We need a seal between an idle-air valve and a throttle body, 100,000 a year. Both faces are machined aluminium and are screwed metal to metal. The valve's face has a groove, 1.5 mm deep, 2.5 mm wide at the mouth and 2.25 mm at the floor.

Measured back from the valve's upright axis and up from the level of the throttle bore's centre, the groove's centreline is a rectangle from −18 to 24 mm and from −5 to 22.5 mm, with 3 mm corners, and a cross-bar at 7 mm. In front of the bar is air with up to 0.8 bar of vacuum and some fuel vapour. Behind it is engine coolant at 2 bar. The two must never mix. Temperature: −40 to 120 °C. The seal must go in as one piece.

Coolant on one side, fuel vapour on the other and 120 °C point to hydrogenated nitrile rubber. It must be a low-temperature grade, as common ones grow too stiff to seal before −40 °C. I mould it as one piece: two loops that share the cross-bar, so there is no joint to leak between coolant and air.

The section is 1.5 mm wide and 1.9 mm high. Closing the faces squeezes it by 0.4 mm, or 21%, enough to hold the 2.8 bar across the cross-bar (2 bar of coolant against 0.8 bar of vacuum) without crushing the rubber. Rubber keeps its volume, so it needs somewhere to go. Its 2.85 mm² fills about 80% of the groove's 3.6 mm², and it can spread sideways before the metal faces meet.

The loops follow the groove's centreline, with the same 3 mm corners. The sides are straight, and the whole part lies flat, so a simple two-plate mould makes it.

The model, in CadQuery:

```python
"""Idle gasket."""

import cadquery as cq

LEFT = -59
IDLE_AT = (-71, 27)
IDLE_FACE = LEFT - IDLE_AT[0]
GASKET_Y, GASKET_Z, GASKET, GASKET_GROOVE = (-18, 7, 24), (-5, 22.5), (1.5, 1.9), (2.6, 1.5)  # sections are (width, height); the groove's width is as cast, and 2.5 once the face is machined


def oblong(x, ys, zs, depth, radius):
    """A block with rounded corners, from x along +X."""
    return (
        cq.Workplane("YZ", origin=(x, (ys[0] + ys[1]) / 2, (zs[0] + zs[1]) / 2))
        .rect(ys[1] - ys[0], zs[1] - zs[0])
        .extrude(depth)
        .edges("|X")
        .fillet(radius)
    )


def gasket_loops(x, width, height):
    """Two loops, round the air ports and round the coolant, from x into the housing."""
    out, (low, high) = width / 2, GASKET_Z
    loops = oblong(x - height, (GASKET_Y[0] - out, GASKET_Y[2] + out), (low - out, high + out), height, 3 + out)
    for front, back in (GASKET_Y[:2], GASKET_Y[1:]):
        loops = loops.cut(oblong(x - height, (front + out, back - out), (low + out, high - out), height, 3 - out))
    return loops


result = gasket_loops(IDLE_FACE - GASKET_GROOVE[1] + GASKET[1], *GASKET)
```
